Design the end plate of a robot that hangs between two rolling crawlers. One pattern should serve front and rear. Coordinates are width from the middle and height above the floor, in mm.

- Roll axes: (±105, 52), each in a flanged bearing 17 × 6 with a 19 × 1.2 flange toward the crawlers.
- Frame rails: M5 threads at (±42, 114).
- Front belt idlers, M4: fixed at (±14.5, 114) and (±50, 103); adjustable at ±31, from height 93 to 97.
- Belt guard post: M3 at (-34, 119).
- Spare threads, M3: (±20, 124) for a post and (28, 124) for a screw.
- Rear sensor post and cover: M4 and M3, 18 and 29.5 from each roll axis, up a 45° line toward the middle.
- A 30 mm step must pass under the plate.
- Worst loads at one axis: 108 N lengthwise, 786 N belt pull (two runs of 393 N, when the other crawler takes all the torque).
- Two a year, indoors.

What matters most is the distance between the bearing seats, so both are cut with the outline in one set-up from 5 mm 6061-T6 plate.

The shape is a crown over the rails with two legs at 45°, about 32 mm wide. Each foot ends at height 37 mm, which clears the step by 7 mm.

The lengthwise load bends a leg out of its plane. From the rail's corner to the roll axis is 74 mm, so the moment is 108 N × 0.074 m = 8 N m. Beside the idler's hole at least 28.5 mm of width remains, so this load's stress there is at most 8000 / (28.5 × 5² / 6) = 67 MPa, well within this alloy.

Recesses 1.2 mm deep sink the bearing flanges. An M3 thread 12.3 mm from each axis takes a washer that overlaps the flange and retains it. Vertical slots serve the adjustable idlers. Carrying both front and rear threads costs little and saves a second pattern.

CAD program (FreeCAD, mm):

```python
"""Arch plate. y is the height over the floor; z = 0 is the face toward the crawlers."""

import FreeCAD as App
import Part
from FreeCAD import Vector
from math import cos, dist, pi, sin

GAUGE = 210
RADIUS = 52
END_CHAMFER = 0.3
F606 = dict(bore=6, ring=9, outside=17, width=6, flange=19, flange_t=1.2, seat=16.99)  # flanged bearing, pressed into an N7 seat by its outer ring
RAIL, RAIL_X, RAIL_Z = 20, 42, 114  # 20 x 20 profile with 6 mm slots
DECK_T = 5
DECK_Z = RAIL_Z + RAIL / 2
DECK_TOP = DECK_Z + DECK_T
ARCH_T, CROWN_X, CROWN_R, CROWN_UNDER, INNER_R = 5, 50, 12, 89, 6
FOOT_X, FOOT_BOTTOM, FOOT_CHAMFER, FOOT_INNER_X = 118, 37, 9, 96
FLANGE_ROOM_D, RETAINER_R, RING_POST_R = 19.2, 12.3, 18
GUARD_POST, SPARE_POST, CROWN_SCREW = (-34, 119), (20, 124), (28, 124)
CROWN_IDLER, SHOULDER_IDLER, LOWER_IDLER = (14.5, 114), (50, 103), (31, 94.4)
IDLER_TRAVEL = (93, 97)  # the lower idlers rise in slots and tension the belt; as drawn they stretch it 0.3%, to 135 N
COVER_SCREW_R = 29.5
CLEAR = {3: 3.4, 4: 4.5, 5: 5.5}  # ISO 273, medium


def both(points):
    """The points and their images across x = 0."""
    return [(side * x, y) for x, y in points for side in (-1, 1)]


def symmetric(half):
    """A closed outline from its half on the +x side."""
    return [*half, *[(-x, y) for x, y in reversed(half)]]


def corners(plate, points):
    """The upright edges of the plate at the points."""
    return [e for e in plate.Edges if any(dist((e.CenterOfMass.x, e.CenterOfMass.y), p) < 0.01 for p in points)]


def up_the_leg(side, reach):
    """The point on an arch's leg that lies reach from its roll axis."""
    return side * (GAUGE / 2 - reach * cos(pi / 4)), RADIUS + reach * sin(pi / 4)


BOX_SCREW_D = 4.3  # ISO 273, fine


def lead_in(diameter, point, size=END_CHAMFER):
    """The chamfer at the mouth of a bore that goes up from point."""
    return Part.makeCone(diameter / 2 + size, diameter / 2, size, point)


ROLL_AXES = both([(GAUGE / 2, RADIUS)])
ARCH_M4 = [*both([CROWN_IDLER, SHOULDER_IDLER]), *[up_the_leg(side, RING_POST_R) for side in (-1, 1)]]
ARCH_M3 = [GUARD_POST, CROWN_SCREW, *both([SPARE_POST]), *[up_the_leg(side, reach) for side in (-1, 1) for reach in (RETAINER_R, COVER_SCREW_R)]]
ARCH_RAIL_HOLES = both([(RAIL_X, RAIL_Z)])


def arch_blank():
    crown, inner = (CROWN_X, DECK_TOP), (FOOT_INNER_X - (CROWN_UNDER - FOOT_BOTTOM), CROWN_UNDER)
    foot = [(FOOT_INNER_X, FOOT_BOTTOM), (FOOT_X - FOOT_CHAMFER, FOOT_BOTTOM), (FOOT_X, FOOT_BOTTOM + FOOT_CHAMFER), (FOOT_X, DECK_TOP - (FOOT_X - CROWN_X))]
    points = [Vector(x, y, 0) for x, y in symmetric([inner, *foot, crown])]
    blank = Part.Face(Part.makePolygon([*points, points[0]])).extrude(Vector(0, 0, ARCH_T))
    blank = blank.makeFillet(CROWN_R, corners(blank, both([crown])))
    blank = blank.makeFillet(INNER_R, corners(blank, both([inner])))
    return blank.makeFillet(2, corners(blank, both(foot)))


def idler_slots():
    r = BOX_SCREW_D / 2
    low, high = IDLER_TRAVEL
    slots = []
    for x in (-LOWER_IDLER[0], LOWER_IDLER[0]):
        outline = Part.Wire([
            Part.Arc(Vector(x + r, high, 0), Vector(x, high + r, 0), Vector(x - r, high, 0)).toShape(),
            Part.LineSegment(Vector(x - r, high, 0), Vector(x - r, low, 0)).toShape(),
            Part.Arc(Vector(x - r, low, 0), Vector(x, low - r, 0), Vector(x + r, low, 0)).toShape(),
            Part.LineSegment(Vector(x + r, low, 0), Vector(x + r, high, 0)).toShape(),
        ])
        slots.append(Part.Face(outline).extrude(Vector(0, 0, ARCH_T)))
    return slots


arch = arch_blank()
for points, diameter in ((ARCH_M4, 4), (ARCH_M3, 3), (ARCH_RAIL_HOLES, CLEAR[5])):
    for x, y in points:
        arch = arch.cut(Part.makeCylinder(diameter / 2, ARCH_T, Vector(x, y, 0)))
for slot in idler_slots():
    arch = arch.cut(slot)
for x, y in ROLL_AXES:
    arch = arch.cut(Part.makeCylinder(F606["seat"] / 2, ARCH_T, Vector(x, y, 0)))
    arch = arch.cut(Part.makeCylinder(FLANGE_ROOM_D / 2, F606["flange_t"], Vector(x, y, 0)))
    arch = arch.cut(lead_in(F606["seat"], Vector(x, y, F606["flange_t"])))

result = arch
Part.show(result)
```
